The swing of a robot's wheel legs ends where a lever on the leg's shaft meets a soft buffer. This part carries the buffer. Measure everything from the inner face of the bearing housing's flange, on which it stands.

- The lever is 7.94 mm thick and passes between 23.9 and 31.8 mm from the flange. It strikes from the side.
- The buffer is a bought polyurethane sleeve: 20 mm outside, 12.05 mm bore, 12 mm long. It is glued on. It must cover the lever's whole thickness.
- An M6 screw comes through a 6.6 mm hole in the flange and reaches 8.6 mm beyond it.
- Force: up to 1 kN, when both motors of a leg push at their peak against an obstacle.
- Inside the body, dry apart from condensation.
- 96 a year.

It is a round cantilever with a side load near its tip, so I turn it from 6061 bar.

The body is 18 mm across and 20.8 mm long. A 12 mm pin, 12 mm long, follows and carries the sleeve. The sleeve then covers 20.8 to 32.8 mm from the flange, which leaves 3 mm beside the lever on one side and 1 mm on the other. The body ends short of the lever's path, so the lever meets only polyurethane.

1 kN acts about 28 mm from the flange. That is 28 N m, or 49 MPa in the body round its thread. At the pin's root, 7 mm from the load, it is 41 MPa. Both are far below the alloy's yield of about 276.

The foot, 9 mm in radius, would tip over its edge only below 28 / 0.009 = 3.1 kN of clamping. To keep its whole face pressed takes more: round the 6.6 mm hole the face has 220 mm² and a section modulus of 562 mm³, so 28,000 × 220 / 562 = 11 kN. An M6 screw of class 8.8 gives about 9 kN. The foot's edge therefore begins to lift at about 0.8 kN, and lifts slightly at the full 1 kN. The post doesn't tip, but the screw must be set with thread locker, so that it doesn't work loose. The thread is 12 mm deep, more than the screw's reach, so the screw never bottoms. A 0.5 mm chamfer leads the sleeve on.

The part in CadQuery (millimetres):

```python
"""Stop post. z = 0 is the pin's free end; the foot, which stands on the flange, is at z = STOP_L."""

import cadquery as cq

PITCH = {3: 0.5, 4: 0.7, 5: 0.8, 6: 1.0, 8: 1.25, 10: 1.5}  # ISO 261 coarse
CORE = {3: 2.5, 4: 3.3, 5: 4.2, 6: 5.0, 8: 6.8, 10: 8.5}  # tap drills
LEAD_IN = 0.5
HOUSING_X = 140
HOUSING_FLANGE_T = 10
SHIM_T = 1.9
LEVER_T = 7.94
LEVER_Z = -SHIM_T - LEVER_T
STOP_D = 18
STOP_PIN_D = 12
STOP_PIN_L = 12
STOP_THREAD = 12
FRAME_X = 172


def turned(profile):
    """A solid from its half section, as (radius, z)."""
    return cq.Workplane("XZ").polyline(profile).close().revolve(360, (0, 0, 0), (0, 1, 0))


def tapped(body, face, m, depth):
    """Blind threads, drilled three pitches deeper."""
    body = body.faces(face).workplane().hole(m, depth)
    return body.faces(face).workplane().hole(CORE[m], depth + 3 * PITCH[m])


HOUSING_FACE = FRAME_X - HOUSING_X  # the flange's outer face, from the housing's inner end
HOUSING_BACK = HOUSING_FACE - HOUSING_FLANGE_T
STOP_L = HOUSING_BACK - LEVER_Z + 1
STOP_PROFILE = [(STOP_PIN_D / 2 - LEAD_IN, 0), (STOP_PIN_D / 2, LEAD_IN), (STOP_PIN_D / 2, STOP_PIN_L), (STOP_D / 2, STOP_PIN_L), (STOP_D / 2, STOP_L)]

part = turned([(0, 0), *STOP_PROFILE, (0, STOP_L)])
result = tapped(part, ">Z", 6, STOP_THREAD)
```
